- A servo motor turns a robot's waist through this pinion.
- Datum: the motor's flange face is z = 0, and the shaft points to -z.
- Shaft: 28 mm, from a shoulder at z -8 to its end at z -44. It has an 8 x 7 x 32 mm key and an M10 thread in the end, for a screw with a 36 mm retaining disc.
- Mating gear: 144 teeth, module 2.5, 20° pressure angle, from z -58 to -33. The axes are 220 mm apart.
- The pinion goes in with the motor through a 130 mm bore.
- Torque peaks at 70 N m; top speed is 3,470 rpm, in gear oil.
- Our works can cut teeth, but can't grind them after hardening.
- 300 a year.

Centre distance and module fix the tooth count: 2 × 220 / 2.5 - 144 = 32. At 70 N m the teeth carry 70 / 0.04 = 1,750 N.

Quenching would distort teeth that we can't grind afterwards. I therefore take 42CrMo4 already toughened, turn and broach the blank, grind the bore, and finish-hob the teeth on that bore last. I estimate 520 MPa on the flanks against 700 that this steel lasts at; a run under load must confirm it.

The teeth are 30 mm wide and overlap the gear by 2 and 3 mm, so small errors in height don't narrow the contact. The tooth gaps are widened by 0.12 mm for running play. With 85 mm over the tips, the pinion passes the 130 mm bore.

A 52 mm hub reaches up to the shaft's shoulder. At the other end a 38 mm recess takes the retaining disc, which clamps the pinion against that shoulder.

The model, in FreeCAD:

```python
"""Waist pinion."""

import math
import FreeCAD as App
import Part
from FreeCAD import Vector


def polar(radius, angle):
    return Vector(radius * math.cos(math.radians(angle)), radius * math.sin(math.radians(angle)), 0)


# Main motor
SHOULDER = 8
SHAFT = 28
TIP = 44
KEY = (8, 7, 32)
GEAR_MODULE = 2.5
PINION_TEETH = 32

# The key lies on the shaft's +x side, sunk 0.6 of its height.
key_place = SHAFT / 2 - round(0.6 * KEY[1])
keyway_top = key_place + KEY[1] + 0.3  # DIN 6885

BACKLASH = 0.12
PINION_FROM, PINION_TO = -60, -30  # from the motor's flange
tip_radius = GEAR_MODULE * (PINION_TEETH + 2) / 2
PINION_PROFILE = [(19, PINION_FROM), (tip_radius, PINION_FROM), (tip_radius, PINION_TO), (26, PINION_TO), (26, -SHOULDER - 1), (25, -SHOULDER),
                  (SHAFT / 2 + 0.5, -SHOULDER), (SHAFT / 2, -SHOULDER - 0.5), (SHAFT / 2, -TIP - 1), (19, -TIP - 1)]


def tooth_gaps(teeth, z0, z1):
    """Involute tooth gaps of 20 degrees, to be cut from the blank."""
    pitch, angle = GEAR_MODULE * teeth / 2, math.radians(20)
    base, root, tip = pitch * math.cos(angle), pitch - 1.25 * GEAR_MODULE, pitch + 1.1 * GEAR_MODULE
    involute = lambda a: math.tan(a) - a
    half_gap = lambda r: math.degrees(math.pi / 2 / teeth + BACKLASH / 2 / pitch - involute(angle) + involute(math.acos(min(base / r, 1))))
    low, high = [[polar(r, way * half_gap(r)) for r in (root, pitch, tip)] for way in (-1, 1)]
    wire = Part.Wire([
        Part.Arc(*low).toShape(),
        Part.LineSegment(low[2], high[2]).toShape(),
        Part.Arc(*high[::-1]).toShape(),
        Part.LineSegment(high[0], low[0]).toShape(),
    ])
    gap = Part.Face(wire).extrude(Vector(0, 0, z1 - z0))
    gap.translate(Vector(0, 0, z0))
    return [gap.rotated(Vector(0, 0, 0), Vector(0, 0, 1), 360 * (k + 0.5) / teeth) for k in range(teeth)]


points = [Vector(r, 0, z) for r, z in PINION_PROFILE]
profile = Part.Face(Part.makePolygon(points + points[:1]))
pinion = profile.revolve(Vector(0, 0, 0), Vector(0, 0, 1), 360)
keyway = Part.makeBox(keyway_top, KEY[0], -PINION_FROM, Vector(0, -KEY[0] / 2, PINION_FROM))
pinion = pinion.cut(keyway)
pinion = pinion.cut(tooth_gaps(PINION_TEETH, PINION_FROM - 1, PINION_TO + 1)).removeSplitter()

result = pinion
Part.show(result)
```
